Design the folding blade for a two-bladed drone propeller that turns anticlockwise seen from above: each blade should lift about 28 N at 4,430 rpm and 57 N at 6,300, within a swept circle of 640 mm. It swings at least 95° either way on a pivot 25 mm from the rotor's axis, between a hub plate and a 16 mm wide bridge 11.7 mm apart, less a 1 mm washer below and a 0.7 mm wave washer above, both 10 mm across; the hub's screw heads come within 16 mm of the pivot. The pivot's aluminium bush stays in the blade and is 12 mm across and 10 long, with a groove 3 mm wide and 10 across at mid-height, and we need 360 blades a year, all alike in weight, for rain and 40 °C.

Blades that must match in shape and weight, 360 times a year, justify a mould. Glass-filled nylon is moulded round the bush and fills its groove, which fixes the blade's height on it.

The pull decides the root. At about 39 g the blade pulls 0.039 x 0.124 x 660² = 2.1 kN at 6,300 rpm. The neck has about 100 mm², so 21 MPa on average. Bending adds to that, and a spin test must confirm it.

- **Eye:** 24 mm across, clear of the screw heads, and 10 high to match the bush. Its faces fall to about 6 mm toward the neck, which keeps the wall even for moulding.
- **Blade:** the tip is 285 mm from the pivot, for a 620 mm circle. The chord is widest, 48 mm (45 mm seen from above), at about a quarter of the radius, and the pitch falls from 20° to 6.5° at the tip.
- **Rise:** the blade climbs 1.8° outward. Lift over pull is 57 / 2,100, or 1.6°, so the two bending effects nearly cancel.

The model, in CadQuery:

```python
"""Left blade."""

import math
import cadquery as cq

PROP_R = 310
PIVOT_R = 25
ROOT_H = 10
ROOT_D = 24
ROOT_EDGE_R = 2
ROOT_RAMP = [(2, ROOT_H / 2), (6, 3.1), (ROOT_D, 2.5)]  # the eye's faces fall toward the neck, which keeps the wall even
ROOT_BUSH_D = 12
ROOT_BUSH_WAIST = (10, 3)  # the nylon fills this groove, which holds the blade at its height: diameter, width
BLADE_ROWS = (  # radius, leading edge, trailing edge, pitch angle, thickness, camber as a share of the thickness; about 8 inches of pitch
    (27, -10.5, 10.5, 0, 6.2, 0), (36, -11, 12, 3, 6.2, 0.02), (44, -11.5, 16, 10, 6.2, 0.1), (53, -12.5, 21, 16, 6, 0.17), (64, -14, 26.5, 20, 5.7, 0.24),
    (78, -15.5, 29.5, 20, 5, 0.3), (100, -17, 27, 17.5, 4.5, 0.35), (160, -18, 19.5, 12.5, 3.4, 0.35), (230, -15.5, 13.5, 8.5, 2.7, 0.35), (280, -12, 10.5, 7, 2.1, 0.35),
    (298, -9.5, 9, 6.5, 1.8, 0.35), (306, -6.5, 6.5, 6.5, 1.6, 0.35), (PROP_R, -2.5, 3, 6.5, 1.4, 0.35))
TRAILING_T = 0.8
CONING = 1.8  # the blade rises so that its spinning pull offsets the bending by its lift


def blade_stations(count=26):
    """The blade's rows at steps that close up toward root and tip, on curves that never overshoot."""
    rows = BLADE_ROWS
    rates = [[(v - u) / (b[0] - a[0]) for u, v in zip(a, b)] for a, b in zip(rows, rows[1:])]
    slopes = [rates[0], *([2 * p * q / (p + q) if p * q > 0 else 0 for p, q in zip(a, b)] for a, b in zip(rates, rates[1:])), rates[-1]]
    out = []
    for i in range(count):
        f = i / (count - 1)
        r = rows[0][0] + (PROP_R - rows[0][0]) * (0.1 * f + 0.9 * math.sin(f * math.pi / 2) ** 2)
        k = min(sum(row[0] <= r for row in rows), len(rows) - 1) - 1
        h = rows[k + 1][0] - rows[k][0]
        t = (r - rows[k][0]) / h
        out.append([(1 + 2 * t) * (1 - t) ** 2 * a + t * (1 - t) ** 2 * h * p + t * t * (3 - 2 * t) * b + t * t * (t - 1) * h * q for a, b, p, q in zip(rows[k], rows[k + 1], slopes[k], slopes[k + 1])])
    return out


def coning(r):
    return (r - BLADE_ROWS[0][0]) * math.tan(math.radians(CONING))


def aerofoil(r, lead, trail, pitch, thick, camber, hand):
    """A four-digit section with a full back and a flat face, leaning by the pitch angle."""
    points = []
    for k in range(-7, 8):
        u = (k / 7) ** 2
        full = 10 * (0.2969 * math.sqrt(u) - 0.126 * u - 0.3516 * u**2 + 0.2843 * u**3 - 0.1036 * u**4)
        y = lead + u * (trail - lead)
        rise = (thick - TRAILING_T / 2) * full * (0.5 * math.copysign(1, k) + camber * min(1, 3 * math.sqrt(u))) + math.copysign(TRAILING_T / 2 * math.sqrt(u), k)
        points.append(cq.Vector(r - PIVOT_R, hand * y, coning(r) + rise - y * math.tan(math.radians(pitch))))
    return cq.Wire.assembleEdges([cq.Edge.makeSpline(points, parameters=list(range(15))), cq.Edge.makeLine(points[-1], points[0])])


def blade(hand):
    """A folding blade about its pivot; hand 1 turns clockwise, -1 the other way."""
    foot = ROOT_D / 2 - ROOT_H / 2 * math.tan(math.radians(1))
    part = (
        cq.Workplane("XZ")
        .polyline([(0, -ROOT_H / 2), (-foot, -ROOT_H / 2), (-ROOT_D / 2, 0), (-foot, ROOT_H / 2), (0, ROOT_H / 2)])
        .close()
        .revolve(360, (0, 0, 0), (0, 1, 0))
        .faces("|Z").edges().fillet(ROOT_EDGE_R)
    )
    for side in (-1, 1):
        ramp = [(x, side * z) for x, z in (*ROOT_RAMP, (ROOT_D, ROOT_H), (0, ROOT_H))]
        part = part.cut(cq.Workplane("XZ").polyline(ramp).close().extrude(ROOT_D, both=True))
    part = part.union(cq.Workplane(obj=cq.Solid.makeLoft([aerofoil(*row, hand) for row in blade_stations()])))
    part = part.cut(cq.Workplane("XY", origin=(0, 0, -ROOT_H)).circle(ROOT_BUSH_WAIST[0] / 2).extrude(2 * ROOT_H))
    for z0, z1 in ((-ROOT_H, -ROOT_BUSH_WAIST[1] / 2), (ROOT_BUSH_WAIST[1] / 2, ROOT_H)):
        part = part.cut(cq.Workplane("XY", origin=(0, 0, z0)).circle(ROOT_BUSH_D / 2).extrude(z1 - z0))
    return part


result = blade(-1)
```
